- Front plate round the touch screen, USB socket and power lamp of a lab instrument; 2,500 a year.
- Datum: centre of the screen, in the plane of the plate's front face. Sizes in mm.
- Display: glass 2.5 behind the face, body 203 x 146, picture 171 x 128, all centred.
- Bracket behind the display: 14.5 behind the face, holes 118 either side, 62 below and 66 above.
- Circuit board: front side 10 behind the face, holes 124 left, 14 below and 32 above. In line with them are the USB socket, 6.6 wide and 14 high, 32 below, and a 4.8 round lamp, 47 above.
- Trim ring: inner edge 306 wide, from 86 below to 82.5 above, with lower and upper edges bowed 4 and 9 and corners rounded 20. Its lip reaches 3 inward, 2.5 behind the face, and must be held down. At the right, level with the datum, the lip has a notch 18 high for the plate's gate tab, and the frame behind it a pocket down to 4.6 behind the face.
- USB plugs push and pull on the board.
- Ethanol wiping; IEC 61010 fire safety.

The glass and the ring's lip both lie 2.5 mm behind the face, so a flat plate 2.5 mm thick meets both. It stops 0.3 mm short of the ring and covers 2.7 mm of its lip, which holds the ring without screws.

The screen opening is 172 x 129 mm at the glass, 0.5 mm clear round the picture. Its edges slope out by 1 mm to the front, so a cloth reaches the glass. The plate still covers the display's border by 15.5 mm at the sides and 8.5 mm above and below.

Behind, four bosses 12 mm long reach the bracket and two of 7.5 mm carry the circuit board, the nearer one 18 mm from the USB socket that loads it. Their screw holes are blind, so the front stays whole. The socket has 0.3 mm of room all round and the lamp 0.2 mm.

PC-ABS V0 meets the fire requirement, and injection moulding forms plate, bosses and the shallow dot pattern in one shot.

The model, in CadQuery:

```python
"""Bezel."""

from math import radians, tan
import cadquery as cq

TRIM = (160, -93, 89.5, 27, 27, 4, 9)  # half width, lower and upper edge, corner radii, bows
TRIM_W = 7
BEZEL_T = 2.5
GATE = (2, 14, 1.4)
SCREEN, DISPLAY = (172, 129), (203, 146, 12)
BRACKET_Z = -BEZEL_T - DISPLAY[2]
USB_AT, LAMP_AT, DOT_PITCH = (-124, -32), (-124, 47), 8
USB_BOARD_Z = -10
USB_SCREWS = [(-124, -14), (-124, 32)]
BEZEL_SCREWS = [(x, y) for x in (-118, 118) for y in (-62, 66)]


def slope(degrees):
    return tan(radians(degrees))


def plate(half, y0, y1, r0, r1, bow0, bow1, inset=0):
    """A round-cornered plate from y0 to y1, whose ends bow outward."""
    half, y0, y1 = half - inset, y0 + inset, y1 - inset
    return (
        cq.Workplane("XY")
        .moveTo(-half, y0 + bow0)
        .threePointArc((0, y0), (half, y0 + bow0))
        .lineTo(half, y1 - bow1)
        .threePointArc((0, y1), (-half, y1 - bow1))
        .close()
        .extrude(-BEZEL_T)
        .edges("|Z").edges("<Y").fillet(r0 - inset)
        .edges("|Z").edges(">Y").fillet(r1 - inset)
    )


def oblong(size, r, inset=0):
    return cq.Sketch().rect(size[0] - 2 * inset, size[1] - 2 * inset).vertices().fillet(r - inset)


def pegs(places, z0, z1, d, draft):
    """Bosses or holes of diameter d at z0, which widen by their draft toward z1."""
    h = abs(z1 - z0)
    peg = cq.Solid.makeCone(d / 2, d / 2 + h * slope(draft), h, dir=cq.Vector(0, 0, z1 - z0))
    return cq.Workplane("XY", origin=(0, 0, z0)).pushPoints(places).eachpoint(peg)


dotted = plate(*TRIM, inset=TRIM_W + 3).solids().val()
grid = [(DOT_PITCH * (i + j % 2 / 2), DOT_PITCH * j * 0.8) for i in range(-19, 20) for j in range(-13, 14)]
dots = [
    p
    for p in grid
    if dotted.isInside(cq.Vector(p[0], p[1], -BEZEL_T / 2))
    and (abs(p[0]) > SCREEN[0] / 2 + 4 or abs(p[1]) > SCREEN[1] / 2 + 4)
    and all(abs(p[0] - x) > 7 or abs(p[1] - y) > h for (x, y), h in ((USB_AT, 11), (LAMP_AT, 5)))
]

window = (
    cq.Workplane("XY", origin=(0, 0, -BEZEL_T))
    .placeSketch(oblong(SCREEN, 1), oblong(SCREEN, 1, -1).moved(cq.Location(cq.Vector(0, 0, BEZEL_T))))
    .loft(ruled=True)
)
bezel = plate(*TRIM, inset=TRIM_W + 0.3).cut(window)

for places, z in ((BEZEL_SCREWS, BRACKET_Z), (USB_SCREWS, USB_BOARD_Z)):
    bezel = bezel.union(pegs(places, z, -BEZEL_T, 6, 1))
    bezel = bezel.cut(pegs(places, -BEZEL_T, z, 2.3, 0.5))

# USB-A
usb = (
    cq.Workplane("XY", origin=(*USB_AT, 0))
    .rect(7.2, 14.6)
    .extrude(-BEZEL_T)
    .edges("|Z")
    .fillet(1.5)
)
lamp = cq.Workplane("XY", origin=(*LAMP_AT, 0)).circle(2.6).extrude(-BEZEL_T)
bezel = bezel.cut(usb).cut(lamp)

bezel = bezel.cut(cq.Workplane("XY").pushPoints(dots).circle(1.6 / 2).extrude(-0.3))

# gate tab
gate = cq.Workplane("XY").box(*GATE).translate(
    (TRIM[0] - TRIM_W - 0.3 - GATE[0] / 2, 0, -BEZEL_T - GATE[2] / 2)
)
result = bezel.union(gate)
```
